The cover closes the opening through which a gearbox's wheel is fitted, and it carries the far bearing of the output shaft, which loads it with about 6 kN radially and 5.5 kN outwards at a loaded start. From the joint face, on the shaft's axis: the housing has an 86 H7 bore and M6 tapped holes on a 75 mm square; the bearing's cup is 55 mm outside and 13 mm wide, with its back 2.5 mm outside the joint, level with the shaft's end. An 81 x 3 mm O-ring seals the bore against hot oil, bolts are M6 x 16, and a 0.5 mm shim lies in the joint. Repairers must be able to free the cover from its tight bore, and 4,000 are made yearly.

The bearing's position depends on this part, so the spigot and the cup's seat are turned in one chucking on an iron sand casting. The 85.98 mm spigot centres the cover in its bore. It is 10.5 mm long, which with the 2.5 mm recess supports the cup over 12.5 of its 13 mm. A further relief, 2 mm deep, keeps the cover off the shaft's end.

The O-ring's groove has an 81 mm floor, so the 3 mm cord is squeezed into 2.5 mm, or 17 %.

The plate is 11.5 mm thick and leaves 9 mm of iron behind the cup. Its corners are sunk to 7 mm and spot-faced to 6.5. An M6 x 16 bolt then has 9 mm of thread in the housing, and its head stays below the cover's face. The outward load is about 1.4 kN a bolt. Two M6 jack holes let the cover's own bolts push it off.

The part in CadQuery (millimetres):

```python
"""Side cover. The joint face lies on z = 0, the spigot below it."""

import cadquery as cq

CHAMFER = 0.5
LEAD_IN = 1
CUP_D, TAPER_T = 55, 17  # 32006
WHEEL_SHOULDER_X = 16
CUP_RELIEF_D, CUP_RELIEF = 48, 2
HUB_L = 50
FAR_CONE_X = WHEEL_SHOULDER_X - HUB_L
SEAT_X, COVER_W, COVER_R, COVER_T, COVER_DRAFT = -48, 96, 9, 11.5, 2
EAR_T, EAR_FROM, EAR_SLOPE = 7, 28, 35
BOLT_PITCH, BOLT_HOLE, SPOT_D, SPOT_DEPTH = 75, 6.6, 14, 0.5
COVER_SHIM_T = 0.5
BOLT_D = 6
JACKS = [(side * 42, side * 21) for side in (-1, 1)]  # two of its own bolts push the cover off
REGISTER_D = 86
SPIGOT_PLAY = 0.02
SPIGOT_L = 10.5
ORING_BORE = 81
ORING_GROOVE_W = 4
ORING_AT = 5
SPIGOT_D = REGISTER_D - SPIGOT_PLAY
CUP_DEPTH = SEAT_X - COVER_SHIM_T - FAR_CONE_X + TAPER_T


def square(pitch_u, pitch_v):
    return [(u * pitch_u / 2, v * pitch_v / 2) for u, v in ((1, 1), (-1, 1), (-1, -1), (1, -1))]


def cover_plate():
    """The cover's outside as cast: a square slab with sunk corners."""
    ear_level = cq.Workplane("XY", origin=(0, 0, EAR_T))
    outline = cq.Sketch().rect(COVER_W, COVER_W).vertices().fillet(COVER_R)
    corner = cq.Sketch().rect(COVER_W / 2, COVER_W / 2).vertices().fillet(COVER_R)

    # parted at the corners' level
    lower = ear_level.placeSketch(outline).extrude(-EAR_T, taper=COVER_DRAFT)
    upper = ear_level.placeSketch(outline).extrude(COVER_T - EAR_T, taper=COVER_DRAFT)
    plate = lower.union(upper)

    pocket = ear_level.placeSketch(corner).extrude(COVER_T, taper=-EAR_SLOPE)
    for x, y in square(2 * EAR_FROM + COVER_W / 2, 2 * EAR_FROM + COVER_W / 2):
        plate = plate.cut(pocket.translate((x, y, 0)))

    inside = COVER_W / 2 - 5
    pocket_feet = cq.selectors.BoxSelector(
        (-inside, -inside, EAR_T - 0.01), (inside, inside, EAR_T + 0.01)
    )
    return plate.edges(pocket_feet).fillet(3).faces(">Z").edges().fillet(1.5)


spigot = (
    cq.Workplane("XY")
    .circle(SPIGOT_D / 2)
    .extrude(-SPIGOT_L)
    .faces("<Z")
    .edges()
    .chamfer(LEAD_IN)
)
oring_groove = (
    cq.Workplane("XY", origin=(0, 0, -ORING_AT - ORING_GROOVE_W / 2))
    .circle(REGISTER_D / 2 + 1)
    .circle(ORING_BORE / 2)
    .extrude(ORING_GROOVE_W)
)
cover_bore = (
    cq.Workplane("XZ")
    .polyline(
        [
            (0, -SPIGOT_L),
            (CUP_D / 2 + CHAMFER, -SPIGOT_L),
            (CUP_D / 2, -SPIGOT_L + CHAMFER),
            (CUP_D / 2, CUP_DEPTH),
            (CUP_RELIEF_D / 2, CUP_DEPTH),
            (CUP_RELIEF_D / 2 - CUP_RELIEF, CUP_DEPTH + CUP_RELIEF),
            (0, CUP_DEPTH + CUP_RELIEF),
        ]
    )
    .close()
    .revolve(360, (0, 0, 0), (0, 1, 0))
)

bolts = square(BOLT_PITCH, BOLT_PITCH)
bolt_holes = cq.Workplane("XY").pushPoints(bolts).circle(BOLT_HOLE / 2).extrude(COVER_T)
spot_faces = (
    cq.Workplane("XY", origin=(0, 0, EAR_T - SPOT_DEPTH))
    .pushPoints(bolts)
    .circle(SPOT_D / 2)
    .extrude(COVER_T)
)
jack_holes = cq.Workplane("XY").pushPoints(JACKS).circle(BOLT_D / 2).extrude(COVER_T)

result = (
    cover_plate()
    .union(spigot.cut(oring_groove))
    .cut(cover_bore)
    .cut(bolt_holes)
    .cut(spot_faces)
    .cut(jack_holes)
)
```
